Two M3 bolts come through a robot's side wall and its gearbox, and need threads on the far side, where a child's fingers can't hold nuts. Design the piece that offers those threads and stays put while the bolts are started.

Take the axle's height on the gearbox's inner face as datum. The bolts leave that face 8.75 mm above and below the axle, on one vertical line, and reach 3.8 mm beyond it. Their holes in the gearbox are 3.2 mm wide. The shell's floor lies from 11.3 to 13.3 mm below the axle. It has a slot through it under the bolts, 8.4 mm along the gearbox and 5.4 mm across, centred 2.5 mm behind the face.

A circuit board passes 16.8 mm above the axle. The motor stalls at 0.078 N m and gets warm. We need 400 a year.

The piece is a flat bar on a narrower foot: 12 mm wide, 5 mm thick and 26.4 mm high with the foot. The foot, 8 mm wide and 2 mm high, belongs in the floor slot, flush with the underside, where the slot keeps the bar from turning while the bolts find their threads.

A plain bar as wide as the foot would not stay put: it is 0.4 mm smaller than the slot each way over its whole height, so it drops right through the floor before a bolt has caught it. The bar is therefore 12 mm wide from 11.3 mm below the axle upward, and a 2 mm shoulder on either side of the foot rests on the floor.

Each bolt gets a brass insert in a 4 mm hole, with 4 mm of plastic on either side. The inserts go in from the gearbox side. A tightened bolt then pulls its insert against the gearbox, whose 3.2 mm hole is too small to let it through, so the clamping force does not depend on the insert's grip in the plastic.

PETG copes with the motor's warmth. The bar prints flat, which keeps the insert holes upright and round. All outer edges have a 0.4 mm chamfer, which also leads the foot into its slot.

CAD program (build123d, mm):

```python
"""Nut plate. Stands in a slot of the floor behind a gearbox, with an insert for each bolt; z = 0 bears on the gearbox, y is up from the axle."""

from build123d import *

WHEEL_D = 65
AXLE_Z = WHEEL_D / 2
BELLY_Z, FLOOR = 19.2, 2
LEAD_IN = 0.4
INSERT_D = 4
TT_BOLT_PITCH = 17.5
NUT_PLATE_T, NUT_PLATE_W, NUT_PLATE_H = 5, 8, 26.4  # the width is the foot's
SHOULDER_W = 12  # width above the floor, too wide for the slot
DOWN = (Align.CENTER, Align.CENTER, Align.MAX)
CUT = Mode.SUBTRACT


def seat(d, depth):
    """Cuts a hole with a lead-in, down from each current location."""
    Cylinder(d / 2, depth, align=DOWN, mode=CUT)
    Cone(d / 2, d / 2 + LEAD_IN, LEAD_IN, align=DOWN, mode=CUT)


with BuildPart() as plate:
    for width, low in ((NUT_PLATE_W, BELLY_Z), (SHOULDER_W, BELLY_Z + FLOOR)):  # foot in the slot, shoulders on the floor
        with BuildPart(mode=Mode.PRIVATE) as bar:
            with Locations((0, low - AXLE_Z)):
                Box(width, BELLY_Z + NUT_PLATE_H - low, NUT_PLATE_T, align=(Align.CENTER, Align.MIN, Align.MAX))
            chamfer(bar.edges(), LEAD_IN)
        add(bar.part)
    with GridLocations(0, TT_BOLT_PITCH, 1, 2):
        seat(INSERT_D, NUT_PLATE_T)

result = plate.part
```
